Two of these plates form the flanks of a robot's box-shaped forearm, 120 mm wide outside. Taking the elbow pivot as datum, each plate holds three welded-in hubs on one straight line: 110 mm in diameter at the elbow and 230 mm behind it, and 80 mm in diameter 1,150 mm ahead, at the wrist. The wrist carries 130 kg besides its own parts, which weigh about 20 kg, and the rear hub holds the forearm down. A bracket that swings about the wrist hub leaves a radius of 57 mm free round its axis. Strips close the box above and below, and a snap-in plug shuts a 30 mm hole in each plate, 965 mm ahead of the elbow and 28 mm below the hub line. The surface is exposed to fertilizer dust and is often wiped. 240 plates a year.

Bending peaks beside the elbow: 150 kg at the wrist gives 1,470 N x 1.09 m = 1.60 kN m just ahead of the hub, and the forearm's own weight adds about 0.14 kN m, 1.74 kN m in all. So the plate is deepest near there, with a crown 120 mm above the hub line, 190 mm ahead of the elbow. It tapers to a 66 mm radius at the tail and 54 mm at the nose, 3 mm inside the bracket's swing.

I use 5 mm S235, laser-cut. At the loaded section the plate is 167 mm deep, and two of them alone would see 37 MPa, before the strips help.

The hub holes are cut 0.3 mm over size, so the hubs slip in for welding; their bearing seats are bored later. Straight edges between the rounded ends let plain strips close the box. There is also a 30 mm hole 965 mm ahead of the elbow. The outer edges are broken by 0.3 mm.

CAD program (CadQuery, mm):

```python
"""Forearm side. The origin is the elbow pivot; x runs toward the wrist, and y points down."""

import math
import cadquery as cq


def step(p, length, angle):
    return p[0] + length * math.cos(math.radians(angle)), p[1] + length * math.sin(math.radians(angle))


def heading(p, q):
    return math.degrees(math.atan2(q[1] - p[1], q[0] - p[0]))


EDGE_BREAK = 0.3  # on the open cut edges of pieces too large to tumble; ground by hand, 0.2 to 0.5
WELD_PLAY = 0.3  # on a cut hole that a hub or a tenon is welded into
TAIL = 230
FOREARM = 1150
HUB_D = 110
SKIN = 5
TAIL_R = 66
NOSE_R = 54
CROWN = (190, -120)
FOREARM_PLUG = (965, 28)
FOREARM_PLUG_HOLE = 30
WRIST_HUB_D = 80


def tangent(a, b):
    """The direction, from their centres, in which a string that runs anticlockwise touches circles a and b (x, y, radius)."""
    return heading(a, b) - math.degrees(math.acos((a[2] - b[2]) / math.dist(a[:2], b[:2])))


FOREARM_ENDS = (-TAIL, 0, TAIL_R), (*CROWN, 0), (FOREARM, 0, NOSE_R)


def forearm_edge(a, b):
    """The straight edge of the forearm's side from one of its three ends to the next."""
    return [step(end, end[2], tangent(FOREARM_ENDS[a], FOREARM_ENDS[b])) for end in (FOREARM_ENDS[a], FOREARM_ENDS[b])]


FOREARM_BACK, FOREARM_BELLY = forearm_edge(0, 1) + forearm_edge(1, 2)[1:], forearm_edge(2, 0)

plate = (
    cq.Workplane("XY")
    .moveTo(*FOREARM_BACK[0])
    .lineTo(*FOREARM_BACK[1])
    .lineTo(*FOREARM_BACK[2])
    .threePointArc((FOREARM + NOSE_R, 0), FOREARM_BELLY[0])
    .lineTo(*FOREARM_BELLY[1])
    .threePointArc((-TAIL - TAIL_R, 0), FOREARM_BACK[0])
    .close()
    .extrude(SKIN)
)

# Along the outline, on both faces of the plate; round holes stay as cut.
plate = plate.faces("|Z").edges().chamfer(EDGE_BREAK)

result = (
    plate.faces(">Z")
    .workplane(origin=(0, 0, SKIN))
    .pushPoints([(-TAIL, 0), (0, 0)])
    .hole(HUB_D + WELD_PLAY)
    .pushPoints([(FOREARM, 0)])
    .hole(WRIST_HUB_D + WELD_PLAY)
    .pushPoints([FOREARM_PLUG])
    .hole(FOREARM_PLUG_HOLE)
)
```
